- The catch of a robot joint's parking brake: when power fails, a pin drops into it and stops the motor shaft.
- Datum: the shaft's axis.
- Shaft: 24 mm. The catch must turn freely on it, gripped only by friction.
- Two bronze washers, 30.8 mm across and 3 mm apart, squeeze it with 310 N. It slips between them at 1.7 N·m.
- Pin: 4 mm, at radius 21. It drops past the full thickness, at any speed up to 3,030 rpm.
- Motor leads rise at radius 25 and beyond.
- One turn of the joint is 101 turns of the shaft. Once the pin is down, the joint may move by 0.5° at most.
- 90 a year, dry.

The pin may land at full speed, so the edges it strikes have to be hard. Wear plate of 450 HB comes hard from the mill and can be laser-cut as it is, with no heat treatment to warp a flat part. At 3 mm it fills the space between the washers.

Six arms, 4.5 mm wide, reach to radius 24, past the pin and short of the motor leads. Between two arms the pin has 36.6° of freedom, or 0.36° at the joint. Four arms would give 0.66°, too much.

The solid ring runs out to radius 17 and covers the washers. At slip the pin pushes with 1.7 / 0.021 = 81 N, 4 mm from the root: 32 MPa in the arm. Inner corners are rounded to 1 mm. The bore is round, 24.2 mm, so the star can slip past the shaft's flats.

CAD program (FreeCAD, mm):

```python
"""Large brake star."""

import FreeCAD as App
import Part
from FreeCAD import Vector

shaft = 12
root, tip, thick = 17, 24, 3
play = 0.1  # the brake star slips between two washers

# The seam of the disc lies inside the first arm
disc = Part.makeCylinder(root, thick).rotated(Vector(0, 0, 0), Vector(0, 0, 1), 30)
arms = []
for angle in (30, 90, 150):
    arm = Part.makeBox(2 * tip, 1.5 * thick, thick, Vector(-tip, -0.75 * thick, 0))
    arms.append(arm.rotated(Vector(0, 0, 0), Vector(0, 0, 1), angle))
star = disc.multiFuse(arms).removeSplitter()

# Round the upright edges at the tips and roots of the arms
corners = [e for e in star.Edges if e.BoundBox.ZLength > thick / 2]
star = star.makeFillet(thick / 3, corners)
star = star.cut(Part.makeCylinder(shaft + play, thick + 2, Vector(0, 0, -1)))

result = star
Part.show(result)
```
